- This gear sits on a servo motor's shaft and drives the first stage of a robot joint. Two joints use it, so 80 are needed a year.
- Shaft: 42 mm, with a 12 × 8 mm key. Measured from the motor's face, its shoulder is at 10 mm and its end at 80 mm. An M16 thread in the end can clamp the gear.
- Mating wheels: module 4, 20° spur teeth, 40 mm wide, from 47 to 87 mm off the motor's face. One has 72 teeth at 192 mm centres, the other 96 at 240 mm.
- Torque: up to 85 N m, both ways, with frequent reversals. Speed: up to about 2,600 rpm.
- Runs in grease.

Both centre distances give the same answer: 24 teeth of module 4, on a 96 mm pitch circle. One pinion then serves both joints.

At 85 N m the tooth force is 85 / 0.048 = 1.8 kN over a 40 mm face. That is modest, but it reverses all day. I therefore use 16MnCr5, hobbed, case-hardened and ground.

The piece is 80 mm long and starts at the shaft's shoulder. A 65 mm hub fills the first 34 mm. The teeth take the other 46, so they overlap the wheel by 3 mm on each side and small errors along the axis don't matter.

The 42 mm bore and its keyway run right through, so the keyway can be broached. About 18 mm of metal remains between keyway and tooth root. Each tooth is cut 0.12 mm thin for backlash.

The model, in CadQuery:

```python
"""Main pinion."""

import math
import cadquery as cq

MOTOR_SHAFT = 42
MOTOR_KEY = (12, 8, 50, 5)
SWING_MODULE = 4
SWING_PINION = 24
SWING_WIDTH = 40


def polar(r, degrees):
    return r * math.cos(math.radians(degrees)), r * math.sin(math.radians(degrees))


def spun(profile):
    """A body of revolution about z through (radius, z)."""
    return cq.Workplane("XZ").polyline(profile).close().revolve(360, (0, 0, 0), (0, 1, 0))


BACKLASH = 0.12


def teeth(module, count, z0, z1):
    """Involute teeth of 20 degrees, the first on +x."""
    pitch, angle = module * count / 2, math.radians(20)
    base, tip, root = pitch * math.cos(angle), pitch + module, pitch - 1.23 * module
    gap = (math.pi * module / 2 + BACKLASH) / 2 - (pitch - root) * math.tan(angle)

    def involute(r):
        a = math.acos(base / r)
        return r, math.degrees((math.pi * module / 2 - BACKLASH) / (2 * pitch) + math.tan(angle) - angle - math.tan(a) + a)

    def root_fillet(u):
        return math.hypot(root, u), 180 / count - math.degrees((gap - u) / pitch + math.atan(u / root))

    flank = [root_fillet(u * module) for u in (0, 0.6, 1.3, 2.2, 3.2)]
    flank += [involute(flank[-1][0] + (tip - flank[-1][0]) * t) for t in (0.2, 0.45, 0.7, 1)]
    (_, foot), (_, crest), step = flank[0], flank[-1], 360 / count
    profile = cq.Workplane("XY", origin=(0, 0, z0)).moveTo(*polar(root, -foot))
    for a in (k * step for k in range(count)):
        profile = (
            profile
            .spline([polar(r, a - half) for r, half in flank[1:]], includeCurrent=True)
            .threePointArc(polar(tip, a), polar(tip, a + crest))
            .spline([polar(r, a + half) for r, half in flank[-2::-1]], includeCurrent=True)
            .threePointArc(polar(root, a + step / 2), polar(root, a + step - foot))
        )
    return profile.close().extrude(z1 - z0)


def keyway_top(shaft, key):
    return shaft / 2 + key[1] - key[3] + 0.3  # DIN 6885


def hub_keyway(shaft, key, length):
    return cq.Workplane("XY").box(keyway_top(shaft, key), key[0], length, centered=(False, True, False))


MAIN_PINION_L = 80


def chamfered_bore(d, length):
    return spun([(0, 0), (d / 2 + 1, 0), (d / 2, 1), (d / 2, length - 1), (d / 2 + 1, length), (0, length)])


def make_main_pinion():
    """z runs away from the motor, from 0 at the shaft's shoulder, which is 10 mm off the motor's face."""
    hub, z = MOTOR_SHAFT * 0.75 + 1, MAIN_PINION_L - SWING_WIDTH - 6
    return (
        spun([(0, 0), (hub - 1, 0), (hub, 1), (hub, z), (0, z)])
        .union(teeth(SWING_MODULE, SWING_PINION, z, MAIN_PINION_L))
        .cut(chamfered_bore(MOTOR_SHAFT, MAIN_PINION_L))
        .cut(hub_keyway(MOTOR_SHAFT, MOTOR_KEY, MAIN_PINION_L))
    )


result = make_main_pinion()
```
